A drone's landing leg folds at the knee for transport. Needed: the pin on which the lower leg turns.

- The upper leg is two plates, 19 mm apart inside, each with a 3.4 mm hole on the pivot's axis. The pin is fixed between them and also holds them apart.
- The lower leg is two aluminium plates, 2.5 mm thick and 13 mm apart inside, centred between the upper ones, with reamed 5.0 mm holes.
- The lower leg swings through 121° by hand and must not bind when the upper plates are tightened.
- A landing puts about 40 N across the pin, shared by both lower plates.
- It must be possible to hold the pin while it is being fastened.
- Outdoors, with grit and rain. 200 a year.

I start from 7 mm hexagon bar, because the middle can then stay as it is and take a spanner. Only the ends are turned, to 4.9 mm journals that run in the 5.0 mm holes.

Total length is 19 mm, so the upper plates clamp on the pin's ends and never on the moving leg. The hexagon is 12.9 mm long and sits between the lower plates with 0.1 mm to spare, so it also keeps the leg central.

Each end is tapped M3, 6.5 mm deep. The drilled holes leave 2 mm of solid metal between their points, and the thread leaves 0.95 mm of wall in the journal. That wall sets the journal's size, since the load is small: 20 N on 4.9 × 2.5 mm is 1.6 MPa. Type 303 stainless cuts freely, doesn't rust and wears well against the aluminium plates.

The model, in build123d:

```python
"""Knee pivot. Screwed fast between the upper sides; the lower sides turn on its journals, and a spanner holds its hexagon."""

from math import radians, tan
from build123d import *

UP = (Align.CENTER, Align.CENTER, Align.MIN)
TUBE = 19
SHIN_GAP = 13
PIVOT_AF = 7
PIVOT_D = 5
KNEE_PLAY = 0.1


def turned(*outline):
    """Solid of revolution about z from (radius, height) points."""
    with BuildPart() as piece:
        with BuildSketch(Plane.XZ):
            Polygon(*outline, align=None)
        revolve(axis=Axis.Z)
    return piece.part


FLIP = Rot(180, 0, 0)


def tapped(major, core, thread, drilled):
    """A blind tapped hole down from z = 0, with the point of a 140 degree drill."""
    return turned((0, 0), (major / 2, 0), (major / 2, -thread), (core / 2, -thread), (core / 2, -drilled), (0, -drilled - core / 2 * tan(radians(20))))


PIVOT_JOURNAL_L, PIVOT_THREAD = (TUBE - SHIN_GAP + KNEE_PLAY) / 2, (6.5, 8)  # tapped and drilled from both ends

hole = tapped(3, 2.5, *PIVOT_THREAD)
with BuildPart() as pivot:
    Cylinder((PIVOT_D - KNEE_PLAY) / 2, TUBE, align=UP)
    chamfer(pivot.edges().filter_by(GeomType.CIRCLE), 0.2)
    with BuildSketch(Plane.XY.offset(PIVOT_JOURNAL_L)):
        RegularPolygon(PIVOT_AF / 2, 6, major_radius=False)
    extrude(amount=TUBE - 2 * PIVOT_JOURNAL_L)
    with Locations(FLIP, (0, 0, TUBE)):
        add(hole, mode=Mode.SUBTRACT)

result = pivot.part
```
